- Fills the gap between a bicycle hub's left bearing and its end nut, and carries a dust seal. It stands still.
- Positions from the bearing's outer face, toward the frame.
- Bearing inner ring: 15 mm bore, 19.2 mm outside. Nothing but this ring may be touched, since the shields and outer ring lie just beyond it.
- Axle through the middle: 14.99 mm.
- The nut's face is at 11.5 mm, 22 mm across.
- Dust seal: rubber, 16.7 mm bore, 1.5 mm thick. It must sit from 1.0 to 2.5 mm and is pushed on from the bearing end. Its lip runs in the shell's 29.5 mm mouth.
- 10 kN of end load at worst.
- Mud and rain; visible on the bike.
- 100,000 a year.

The weakest section is under the seal groove, 17.4 mm outside and 15.1 mm inside. That is 59 mm², so 10 kN gives 170 MPa. Aluminium 7075-T6 carries this with a factor of more than two. It is turned, grooved and parted from tube, faced so the ends are parallel, and anodised black.

The 17.4 mm groove floor stretches the seal by 0.7 mm, which makes it grip. On the bearing side the rim is 18.8 mm, small enough to touch only the inner ring and low enough for the seal to stretch over. On the frame side the collar rises to 20 mm, a taller wall that stops the seal as it is pushed on. The 15.1 mm bore slides over the axle.

CAD program (CadQuery, mm):

```python
"""Collar."""

import cadquery as cq

END_D = 18.8
MOUTH_L = 4.5
SPACER_BORE = 15.1
LEFT_NUT_L = 12
COLLAR_D = 20
DUST_GROOVE_D, DUST_GROOVE_W, DUST_GROOVE_Z = 17.4, 1.5, 1  # z from the bearing
ROTOR_FACE = 19
LEFT_BEARING = ROTOR_FACE + MOUTH_L
COLLAR_L = LEFT_BEARING - LEFT_NUT_L


def dust_groove(inboard_d, outboard_d):
    near, far = DUST_GROOVE_Z, DUST_GROOVE_Z + DUST_GROOVE_W
    return [(inboard_d / 2, near), (DUST_GROOVE_D / 2, near), (DUST_GROOVE_D / 2, far), (outboard_d / 2, far)]


collar = (
    cq.Workplane("XZ")
    .polyline([(SPACER_BORE / 2, 0), (END_D / 2, 0), *dust_groove(END_D, COLLAR_D), (COLLAR_D / 2, COLLAR_L),
               (SPACER_BORE / 2, COLLAR_L)])
    .close()
    .revolve(360, (0, 0, 0), (0, 1, 0))
)

result = collar
```
